Each wheel of a small toy robot needs a short shaft that carries, drives and retains it. Distances run outward from the inner end of the inner bearing. Both bearings are plain plastic bores of 3.65 mm, from 0 to 2.1 and from 10.25 to 14.1 mm. Between them a clutch with a 3.47 mm bore is pressed on from outside, from 3.35 to 10.1 mm; just inside it the shaft must stop the clutch, seat an 8 N spring 6.8 mm across, and guide a gear's 7 mm bore. The wheel hub, bore 2.97 mm with a 0.3 mm chamfer at its inner end, goes from 14.5 to 22.4 mm, followed by a 1.3 mm push-on nut for a 3 mm shaft; a cover leaves room to 27.3 mm. Loads are 55 N across at 18.45 mm, a 90 N outward pull and 60 mN m. 400,000 a year.

A collar, 6.9 mm across and 1.1 thick, answers three needs at once: it stops the clutch, seats the spring and guides the gear. Under the outward pull it bears on the clutch, so the clutch's press fit doesn't have to hold the 90 N.

The journals are 3.5 mm. The wheel end drops to 3 mm for a reason: its knurl stands 0.12 mm proud, which makes 3.24 mm and still passes through clutch and bearing. On a 3.5 mm end the ridges would measure 3.74 mm and jam in the 3.65 mm bore. The step also stops the hub.

At that step 55 N gives 55 x 3.65 / 2.65 = 76 MPa, low for this steel. Knurls under clutch and hub carry the torque.

At this volume the shaft is cold headed from C10C wire. One blow extrudes the thin end, the next upsets the collar, and the knurls are rolled. Turning would cut most of the bar into chips to leave that collar.

CAD program (CadQuery, mm):

```python
"""Half axle. z runs outward from the shaft's inner end, which lies 0.1 mm outward of the inner bearing's inner end.

AXLE_X, COLLAR_X and AXLE_STEP count from the robot's middle.
The knurls aren't drawn: they stand 0.12 mm proud, from z = 4 to 9.5 under the clutch and from 15.5 to 22 under the wheel hub.
"""

import cadquery as cq

AXLE_D = 3.5
AXLE_X = 20.5
AXLE_L = 25.5
AXLE_CHAMFER = 0.3
COLLAR_X, COLLAR_D, COLLAR_T, AXLE_STEP, AXLE_END_D = 22.65, 6.9, 1.1, (34.9, 35.2), 3  # the thinner end passes through clutch and outer bearing; the hub stops on the step
CLUTCH_X = COLLAR_X + COLLAR_T


def axle_profile():
    """Radius and length, from the inner end: stub, collar, the clutch's seat, the journal and the wheel's seat."""
    r, collar, end, edge = AXLE_D / 2, COLLAR_D / 2, AXLE_END_D / 2, AXLE_CHAMFER
    low, high, step, stepped = (x - AXLE_X for x in (COLLAR_X, CLUTCH_X, *AXLE_STEP))
    return [(0, 0), (r - edge, 0), (r, edge), (r, low), (collar - 0.2, low), (collar, low + 0.2), (collar, high - 0.1), (collar - 0.1, high), (r, high),
            (r, step), (end, stepped), (end, AXLE_L - edge), (end - edge, AXLE_L), (0, AXLE_L)]


result = cq.Workplane("XZ").polyline(axle_profile()).close().revolve(360, (0, 0, 0), (0, 1, 0))
```
